The lower and upper ends of a server's lift-out fan cage must be closed, which takes 40,000 parts a year, and each part carries the lever that draws the cage home. Taking x from the chassis front and y from the open side, the cage's cross walls stand at x = 205, 256 and 307; the outer two run from y = 30 to 164 and have 15 long flanges turned outward from y = 55 to 125, with 3.3 holes at x = 197 and 315, y = 65 and 115, while the middle one has 10 x 1 tabs at y = 90 and 145. The lever turns 75° about (262, 42) with up to 500 N on its pivot, carries a 3 mm stop pip at radius 8, 45° from the x axis when shut and 120° when open, and a detent nose that rests at (213, 39.75); guide studs belong at (235, 90) and (235, 145), and at the upper end fan latches 16 wide catch at x = 230.5 and 281.5, y = 37 to 44.

Everything this plate does can be cut into a flat sheet, so it is pierced and blanked from 1 mm galvanised steel with no bends. It then fits either end of the cage without a left and right version.

The body covers the three walls, and wings from y = 55 to 125 reach out over their flanges for the rivets. Three 4.2 holes take pressed-in standoffs: the lever's pivot and the two guide studs. An arc slot 3.2 wide at radius 8 stops the lever's pip at both ends of its 75°, and a 3.5 hole receives the detent.

The weak place is the 4.3 strip between pivot hole and arc slot. At 500 N it sees about 500 / (2 x 4.3 x 1) = 58 MPa in shear, and the hole's edge 500 / (4.2 x 1) = 119 MPa in bearing. Both suit mild steel.

Windows of 17 x 8.6 catch the fan latches, and slots of 10.3 x 1.3 hold the middle wall's tabs.

The model, in FreeCAD:

```python
"""Cage end."""

import math

import FreeCAD as App
import Part
from FreeCAD import Vector

T = 1
H = T / 2
FLANGE, LAP = 15, 8  # width of a riveted flange, and its line of rivets
RIVET_HOLE = 3.3
M3_POST = 4.2
FAN_WALLS, FAN_TOP, FAN_DEPTH = (205, 256, 307), 30, 133
MODULE = (49.4, 98.9)
FANS = [(x + H + 0.3, FAN_TOP) for x in FAN_WALLS[:2]]
MIDDLE_TABS = (90, 145)
LEVER_PIVOT = (262, 42)
LEVER_PIP = 8
LEVER_SWING = 75
DETENT = (-49, -2.25)
GUIDE_X, GUIDE_STUDS = 235, (90, 145)
CAGE_RIVETS = [(x, y) for x in (FAN_WALLS[0] - LAP, FAN_WALLS[2] + LAP) for y in (65, 115)]


def rounded(places, w, h, r):
    """Sheet-thick rectangles with rounded corners, centred on the places."""
    sheets = []
    for x, y in places:
        box = Part.makeBox(w, h, T, Vector(x - w / 2, y - h / 2, -H))
        corners = [e for e in box.Edges if abs(e.tangentAt(e.FirstParameter).z) > 0.9]
        sheets.append(box.makeFillet(r, corners))
    return Part.makeCompound(sheets)


def around_pivot(radius, angle):
    a = math.radians(angle)
    return Vector(
        LEVER_PIVOT[0] + radius * math.cos(a), LEVER_PIVOT[1] + radius * math.sin(a), -H
    )


def lever_slot(width):
    """The curved slot in which the lever's pip swings."""
    r = width / 2
    start, end = 45, 45 + LEVER_SWING
    inner, outer = LEVER_PIP - r, LEVER_PIP + r
    a0, a1 = math.radians(start - 90), math.radians(end + 90)
    start_tip = around_pivot(LEVER_PIP, start) + Vector(r * math.cos(a0), r * math.sin(a0), 0)
    end_tip = around_pivot(LEVER_PIP, end) + Vector(r * math.cos(a1), r * math.sin(a1), 0)
    outer_start, outer_end = around_pivot(outer, start), around_pivot(outer, end)
    inner_start, inner_end = around_pivot(inner, start), around_pivot(inner, end)
    arcs = [
        Part.Arc(outer_start, around_pivot(outer, (start + end) / 2), outer_end),
        Part.Arc(outer_end, end_tip, inner_end),
        Part.Arc(inner_end, around_pivot(inner, (start + end) / 2), inner_start),
        Part.Arc(inner_start, start_tip, outer_start),
    ]
    wire = Part.Wire([arc.toShape() for arc in arcs])
    return Part.Face(wire).extrude(Vector(0, 0, T))


width = FAN_WALLS[2] - FAN_WALLS[0]
middle = (FAN_WALLS[0] + FAN_WALLS[2]) / 2
depth = FAN_DEPTH - 3

plate = rounded([(middle, FAN_TOP + depth / 2)], width + T, depth, 1)
plate = plate.fuse(rounded([(middle, 90)], width + 2 * FLANGE, 70, 2)).removeSplitter()

latch_windows = rounded([(x + MODULE[0] / 2, y + 11) for x, y in FANS], 17, 8.6, 0.5)
plate = plate.cut(latch_windows).cut(lever_slot(3.2))

holes = [Part.makeCylinder(RIVET_HOLE / 2, T, Vector(x, y, -H)) for x, y in CAGE_RIVETS]
detent = Part.makeCylinder(
    3.5 / 2, T, Vector(LEVER_PIVOT[0] + DETENT[0], LEVER_PIVOT[1] + DETENT[1], -H)
)
posts = [
    Part.makeCylinder(M3_POST / 2, T, Vector(x, y, -H))
    for x, y in [LEVER_PIVOT, *[(GUIDE_X, y) for y in GUIDE_STUDS]]
]
tabs = [
    Part.makeBox(1.3, 10.3, T, Vector(FAN_WALLS[1] - 1.3 / 2, y - 10.3 / 2, -H))
    for y in MIDDLE_TABS
]

result = plate.cut([*holes, detent, *posts, *tabs])
Part.show(result)
```
